Above a harvester head, two swinging arms gather small trees. One level part carries both arms, their cylinders and their valve.

Positions are (across, back) from the axis of the round tower that it sits on, in mm:
- Tower: 170 diameter, passing through.
- Arm hubs: 54 diameter, at (±203, -55).
- Cylinder pins: 25 diameter, pressed in, at (±165, 215). Each takes up to 22.5 kN, 40 mm off the part's middle plane: the right cylinder lies below the part, the left one above.
- Valve: two M8 screws, at (0, 175) and (0, 265). It stands on top, and two 10 mm hoses run from it down through the part to the right cylinder.
- Cover: M8 screws into the rear edge, at (±25, 323), and into side edges at (±80, 298).
- A vee-shaped stem rest lies on the front edge: apex at (0, -99), flanks 15° forward, to 46 each side.
- Weight hangs on the crane, so keep it low.
- 150 a year, outdoors.

Tower, hubs and pins all cross one level, so a single flat plate can tie them together. I make it of 20 mm S355, laser-cut. The thickness comes from the edges: an M8 thread cut into them keeps 6 mm of steel on either side. It also gives the pressed pins a 20 mm seat.

The outline follows the loads. Round each hub it leaves a rim of about 15 mm, and behind the cylinder pins it narrows to 160 mm for the cover. Two windows of 40 x 130 mm take out 1.6 kg. The leg left outside each is at least 61 mm wide, so a cylinder's 22.5 kN puts only 18 MPa of direct pull on it. But the cylinder pushes 40 mm off the plate's middle, which adds 900 N m of bending. As the arm swings, the cylinder's line also passes up to 56 mm outside the leg's own middle at the window's front end, which adds 1260 N m in the plate's plane. I have not worked out how much the steel inside the window takes over, so the leg is wide enough to take all of it: 18 + 221 + 102 = 341 MPa, just under the 345 that S355 is sure of at 20 mm thick. Windows 60 mm wide, with their middles 128 mm across instead of 110, would save 0.8 kg but leave legs of 33 mm. The line would pass up to 41 mm from such a leg's middle, and alone it would see 34 + 409 + 253 = 696 MPa. The right cylinder's hoses come down through the right window. The front one's route crosses the plate's underside 139 mm out, where the window's edge would cut it, so I ask the hoses' designer to lay it 20 mm further in there. It then clears the edge by about 6 mm.

Tower and hubs have 0.2 mm of clearance for welding. The pin seats are reamed and the threads tapped afterwards, since the welds pull the plate.

The model, in build123d, doesn't show the hoses:

```python
"""Wing plate."""

import math
from collections import namedtuple
from build123d import *

EYE_PIN = 25
PITCH = {3: 0.5, 4: 0.7, 5: 0.8, 6: 1, 8: 1.25, 10: 1.5, 12: 1.75, 16: 2}
TOWER_D = 170
WING_T = 20
WING_EDGE, WING_WINDOW = [(66, -100, 10), (245, -100, 42), (245, -13, 42), (190, -13, 8), (195, 245, 25), (80, 250, 15), (80, 323)], ((110, 120), (40, 130, 15))  # the leg outside each window can bear its cylinder alone
SADDLE = (46, 15)
SADDLE_Z = -99
GRAB_PIVOT = (203, -55)
GRAB_HUB = 54
GRAB_ANCHOR = (165, 215)
COWL_PATH = [(80, 10), (80, 46), (38, 110), (-38, 110), (-80, 46), (-80, 10)]
COWL_Z = (130, 323)
COWL_SCREWS = (-25, 25)
GRAB_VALVE = [(0, 175), (0, 265)]
CHEEK_BOLTS = [(0, 298), (26, 298)]
Ram = namedtuple("Ram", "bore rod tube pin eye wide neck closed stroke")
GRAB_RAM = Ram(32, 20, 42, EYE_PIN, 42, 24, 28, 231, 81)


def both(u, v):
    return [(u, v), (-u, v)]


def symmetric(half):
    return [*half, *[(-c[0], *c[1:]) for c in reversed(half)]]


def rounded(corners, closed):
    """Lines and arcs through the corners."""
    spots, count, marks = [Vector(*c[:2]) for c in corners], len(corners), []
    for k, here in enumerate(spots):
        radius = corners[k][2] if len(corners[k]) > 2 and (closed or 0 < k < count - 1) else 0
        if not radius:
            marks.append((here, None, here))
            continue
        back, on = (spots[k - 1] - here).normalized(), (spots[(k + 1) % count] - here).normalized()
        half = math.radians(back.get_angle(on)) / 2
        leg = radius / math.tan(half)
        marks.append((here + back * leg, here + (back + on).normalized() * (radius / math.sin(half) - radius), here + on * leg))
    edges = []
    for k, (start, middle, end) in enumerate(marks):
        if middle is not None:
            edges.append(Edge.make_three_point_arc(start, middle, end))
        if (closed or k < count - 1) and (marks[(k + 1) % count][0] - end).length > 1e-6:
            edges.append(Edge.make_line(end, marks[(k + 1) % count][0]))
    return edges


def filled(edges, plane):
    face = Face(Wire(edges))
    with BuildSketch(plane) as sketch:
        add(face if face.normal_at().Z > 0 else -face)
    return sketch.sketch


def outline(corners, plane=Plane.XY):
    return filled(rounded(corners, True), plane)


def window(at, size, plane=Plane.XY):
    with BuildSketch(plane) as sketch:
        with Locations(at):
            RectangleRounded(*size)
    return sketch.sketch


def holes(d, spots, top=0, depth=None):
    """Holes from the level top downward; without a depth, through all."""
    with Locations(*[(*spot[:2], top) for spot in spots]):
        if depth is None:
            Hole(d / 2)
        else:
            Cylinder(d / 2, depth, align=(Align.CENTER, Align.CENTER, Align.MAX), mode=Mode.SUBTRACT)


def rod(d, start, end, mode=Mode.ADD):
    way = Vector(end) - Vector(start)
    with Locations(Plane(start, z_dir=way)):
        Cylinder(d / 2, way.length, align=(Align.CENTER, Align.CENTER, Align.MIN), mode=mode)


def drilled(d, start, way, depth):
    """A blind hole that ends in the drill's point; a wide one is drilled flat."""
    revolve(outline([(0, -3), (d / 2, -3), (d / 2, depth), (0, depth + 0.3 * d * (d <= 25))], Plane(Plane(start, z_dir=way).location * Plane.XZ.location)), Axis(start, way), mode=Mode.SUBTRACT)


def tapped(d, start, way, depth, pitch=None):
    """A blind thread, with the tap drill running on beyond it."""
    pitch = pitch or PITCH[d]
    drilled(d - pitch, start, way, depth + 3 * pitch)
    rod(d, start, Vector(start) + Vector(way) * depth, Mode.SUBTRACT)


SADDLE_TIP = (SADDLE[0], SADDLE_Z - SADDLE[0] * math.tan(math.radians(SADDLE[1])))

(u, v), size = WING_WINDOW
with BuildPart() as piece:
    extrude(outline([(0, SADDLE_Z), *symmetric([SADDLE_TIP, *WING_EDGE])]), WING_T)
    for at in both(u, v):
        extrude(window(at, size), WING_T, mode=Mode.SUBTRACT)
    holes(TOWER_D + 0.2, [(0, 0)])
    holes(GRAB_HUB + 0.2, both(*GRAB_PIVOT))
    holes(GRAB_RAM.pin, both(*GRAB_ANCHOR))
    holes(8, GRAB_VALVE)
    for x in COWL_SCREWS:
        tapped(8, (x, COWL_Z[1], WING_T / 2), (0, -1, 0), 16)
    for u in (-1, 1):
        tapped(8, (u * COWL_PATH[0][0], CHEEK_BOLTS[0][1], WING_T / 2), (-u, 0, 0), 16)

result = piece.part
```
